- Four of these carry one shelf for packed fruit on a moving vehicle.
- From the steel deck it stands on to the underside of the 2 mm shelf sheet: 235 mm.
- The legs of a shelf stand 560 mm apart across the vehicle and 530 mm along it. The deck's edge is 18 mm outside the outer pair's centre line.
- Shelf and fruit weigh 84 kg. Braking and bumps push them sideways with half their weight.
- Fruit juice, mud, hosing.
- 48 needed each year.

Weight alone is no test: all 84 kg on one leg would press a small steel tube with about 4 MPa. The sideways push decides. It is 412 N, or 103 N for each leg. The thin shelf sheet hardly holds the leg's top, so I count the leg as fixed only at its foot: 103 N x 0.235 m = 24 N m.

A 30 x 30 x 2 mm tube has a section modulus of some 1,810 mm³ and sees 13 MPa. A smaller tube would do for strength, but this one gives a 30 mm square foot, enough weld to spread the load into sheet, and still stops 3 mm short of the deck's edge.

It is sawn square at both ends to 235 mm. Welding to deck and shelf closes the tube against water, and the frame's paint covers the outside.

The model, in CadQuery:

```python
"""Shelf leg."""

import cadquery as cq

SHELF_LEG = (30, 30, 2, 4)
FRAME_Z = 925
PLATE = 3
BOX_Z = FRAME_Z + PLATE
SHELF_Z = 1165
HOOD = 2

wide, high, wall, corner = SHELF_LEG
length = SHELF_Z - HOOD - BOX_Z

bore = (
    cq.Workplane("XY")
    .rect(wide - 2 * wall, high - 2 * wall)
    .extrude(length)
    .edges("|Z")
    .fillet(corner - wall)
)

result = (
    cq.Workplane("XY")
    .rect(wide, high)
    .extrude(length)
    .edges("|Z")
    .fillet(corner)
    .cut(bore)
)
```
